- Outer body of a spotlight's head; it encloses the driver and gives about 5 W to the room.
- Datum: lamp axis, with z = 0 on the tilt pivot and z toward the front.
- Rear: a hinge piece with a 14 mm shoulder bears at z = 17.5. Its 10 mm tail has flats 8.6 mm apart and must not turn. An 18 mm lock washer sits inside, at z = 21.5.
- Driver cup: 40 mm in diameter, 33 mm across flats (x), from z = 34.5 to 76.5; needs support beneath.
- Heat spreader: 47.8 mm disc seated at z = 76.8; M2.5 screws at x = ±19.4 enter by 5 mm.
- Front ring: M49×0.75 thread on a 9 mm spigot; 52 mm flange seated at z = 97.2, earthed through that seat.
- Limits: 60 mm across, 150 g, 65 °C in a 25 °C room.
- 100,000 a year.

Heat and mass together pick the material. Plastic would not carry 5 W away from the spreader, and about 33 cm³ of zinc would weigh 220 g. Die-cast aluminium A380 weighs about 90 g. It is turned and tapped at the seats, then powder coated with the seats masked.

The body is a dome of 25.5 mm radius that widens to 52 mm at the front, with walls near 2.5 mm. Its 0.013 m² at 13 W/m²K rises about 30 K, to 55 °C; this is to be tested.

The spreader rests on a narrow turned ledge. Two bosses and four ribs widen the contact for heat; the bosses also take the M2.5 threads, and steps on the ribs carry the driver cup.

The rear hole copies the tail with 0.2 mm of play a side, enough for the scatter of two castings. The front thread is 10.5 mm deep and leaves about 1.4 mm of wall behind a 45° lead-in, which thins the mouth to 0.5 mm.

CAD program (FreeCAD, mm):

```python
"""Shell."""

import math

import FreeCAD as App
import Part
from FreeCAD import Vector

DRAFT = 1
PLAY = 0.2  # a side round the tail, and on the diameter over the ring's root
TAP_DRILL = {2: 1.6, 2.5: 2.05, 3: 2.5}


def lean(height, angle):
    return height * math.tan(math.radians(angle))


def polar(radius, angle):
    return radius * math.cos(math.radians(angle)), radius * math.sin(math.radians(angle))


SEAM = 0.2
SHOULDER_D = 14
TAIL_D = 10
TAIL_FLATS = 8.6
HEAD_D, DOME_R, DOME_Z, FRONT_Z = 52, 25.5, 42, 99
APEX_Z = DOME_Z - math.sqrt(DOME_R**2 - (SHOULDER_D / 2) ** 2)
RING_T = 1.8
SHELL_END = FRONT_Z - RING_T
SHELL_BORE = 48.2
THREAD_D = 49
THREAD_DEPTH = 10.5
ROOT_D = 50.4  # a 45 degree root backs the ring's flange, and lies in the shell's lead-in
INNER_R, NUT_Z, LEDGE_R, LEDGE_Z = 23, 21.5, 23.4, 76.8
SPREADER_R = 19.4
SPREADER_SCREWS, SPREADER_TAP, SPREADER_DRILL = [(-SPREADER_R, 0), (SPREADER_R, 0)], 6, 7.2  # M2.5
BOSS_D, RIB_T, RIB_R, RIB_ANGLES = 5.4, 2.2, 20.3, (60, 120, 240, 300)
CUP_H = 42
PIP_H = 0.3
CUP_Z = LEDGE_Z - CUP_H - PIP_H

AXIS = Vector(0, 0, 1)


def line(start, end):
    return Part.LineSegment(start, end).toShape()


def arc(start, middle, end):
    return Part.Arc(start, middle, end).toShape()


def tapped(size, thread, drill):
    """A blind tapped hole, from z = 0 down."""
    core = TAP_DRILL[size] / 2
    points = [(0, 0), (0, -drill - lean(core, 31)), (core, -drill), (core, -thread), (size / 2, -thread), (size / 2, 0), (0, 0)]
    profile = Part.makePolygon([Vector(x, 0, z) for x, z in points])
    return Part.Face(profile).revolve(Vector(), AXIS, 360)


def drafted(plan, height, angle):
    """The plan drawn from z = 0 to the height, its sides leaning in by the angle."""
    start = plan(0)
    end = plan(lean(abs(height), angle)).translated(Vector(0, 0, height))
    return Part.makeLoft([start, end], True, True)


def domed(radius, foot, rim):
    """A round body: flat foot (r, z), dome, and a cone up to the rim (r, z)."""
    x, z = polar(radius, -45)
    bottom, top = Vector(0, 0, foot[1]), Vector(0, 0, rim[1])
    foot, rim = Vector(foot[0], 0, foot[1]), Vector(rim[0], 0, rim[1])
    equator = Vector(radius, 0, DOME_Z)
    profile = Part.Wire([
        line(bottom, foot),
        arc(foot, Vector(x, 0, DOME_Z + z), equator),
        line(equator, rim),
        line(rim, top),
        line(top, bottom),
    ])
    return Part.Face(profile).revolve(Vector(), AXIS, 360)


def notch(tip_r, width, angle, inset):
    """Points round a boss or rib, from rim to rim, with its corners at the rim rounded."""
    half = width / 2 + inset
    rim_r = LEDGE_R - inset
    fillet = 1.3 - inset
    y = half + fillet
    x = math.sqrt((rim_r - fillet) ** 2 - y**2)
    centre = Vector(x, y, 0)
    outward = Vector(x, y, 0).normalize()
    middle = centre + (outward + Vector(0, -1, 0)).normalize() * fillet
    side = [Vector(tip_r, half, 0), Vector(x, half, 0), middle, outward * rim_r]
    points = [Vector(p.x, -p.y, 0) for p in reversed(side)] + [Vector(tip_r - half, 0, 0)] + side
    turn = App.Rotation(AXIS, angle)
    return [turn.multVec(p) for p in points]


# bosses and ribs take the spreader's heat
def section(inset):
    notches = [(SPREADER_R, BOSS_D, angle) for angle in (0, 180)]
    notches += [(RIB_R + RIB_T / 2, RIB_T, angle) for angle in RIB_ANGLES]
    notches.sort(key=lambda item: item[2])
    outlines = [notch(*item, inset) for item in notches]
    edges = []
    for p, following in zip(outlines, outlines[1:] + outlines[:1]):
        edges += [
            arc(p[0], p[1], p[2]),
            line(p[2], p[3]),
            arc(p[3], p[4], p[5]),
            line(p[5], p[6]),
            arc(p[6], p[7], p[8]),
            arc(p[8], (p[8] + following[0]).normalize() * (LEDGE_R - inset), following[0]),
        ]
    return Part.Wire(edges)


room = drafted(section, NUT_Z - 1 - LEDGE_Z, DRAFT).translated(Vector(0, 0, LEDGE_Z))

# inside of the dome
floor_r = math.sqrt(INNER_R**2 - (DOME_Z - NUT_Z) ** 2)
room = room.common(domed(INNER_R, (floor_r, NUT_Z), (HEAD_D, SHELL_END)))


# steps under the cup
def step_plan(inset):
    x, r = (7 - RIB_T) / 2, RIB_T / 2 - inset
    a, b, c, d = Vector(-x, -r, 0), Vector(x, -r, 0), Vector(x, r, 0), Vector(-x, r, 0)
    return Part.Wire([
        line(a, b),
        arc(b, Vector(x + r, 0, 0), c),
        line(c, d),
        arc(d, Vector(-x - r, 0, 0), a),
    ])


step = drafted(step_plan, NUT_Z - CUP_Z, -2).translated(Vector(RIB_R - 1, 0, CUP_Z))
for angle in RIB_ANGLES:
    room = room.cut(step.rotated(Vector(), AXIS, angle))

room = room.fuse(Part.makeCylinder(SHELL_BORE / 2, SHELL_END - LEDGE_Z, Vector(0, 0, LEDGE_Z)))
room = room.removeSplitter()


# keyed to the knuckle
def tail_plan(inset):
    r = TAIL_D / 2 + PLAY - inset
    x = TAIL_FLATS / 2 + PLAY - inset
    y = math.sqrt(r**2 - x**2)
    a, b, c, d = Vector(x, -y, 0), Vector(x, y, 0), Vector(-x, y, 0), Vector(-x, -y, 0)
    return Part.Wire([
        line(a, b),
        arc(b, Vector(0, r, 0), c),
        line(c, d),
        arc(d, Vector(0, -r, 0), a),
    ])


tail = drafted(tail_plan, NUT_Z - APEX_Z, -1.5).translated(Vector(0, 0, APEX_Z))

shell = domed(DOME_R, (SHOULDER_D / 2, APEX_Z), (HEAD_D / 2, SHELL_END))
rim_edges = [edge for edge in shell.Edges if edge.BoundBox.ZMin > SHELL_END - 0.01]
shell = shell.makeChamfer(SEAM, rim_edges).cut(room).cut(tail)

# thread for the front ring
lead_in = (ROOT_D + PLAY - SHELL_BORE) / 2
shell = shell.cut(
    Part.makeCylinder(THREAD_D / 2, THREAD_DEPTH, Vector(0, 0, SHELL_END - THREAD_DEPTH))
).cut(
    Part.makeCone(SHELL_BORE / 2, (ROOT_D + PLAY) / 2, lead_in, Vector(0, 0, SHELL_END - lead_in))
)

for x, y in SPREADER_SCREWS:
    shell = shell.cut(tapped(2.5, SPREADER_TAP, SPREADER_DRILL).translated(Vector(x, y, LEDGE_Z)))

result = shell.removeSplitter()
Part.show(result)
```
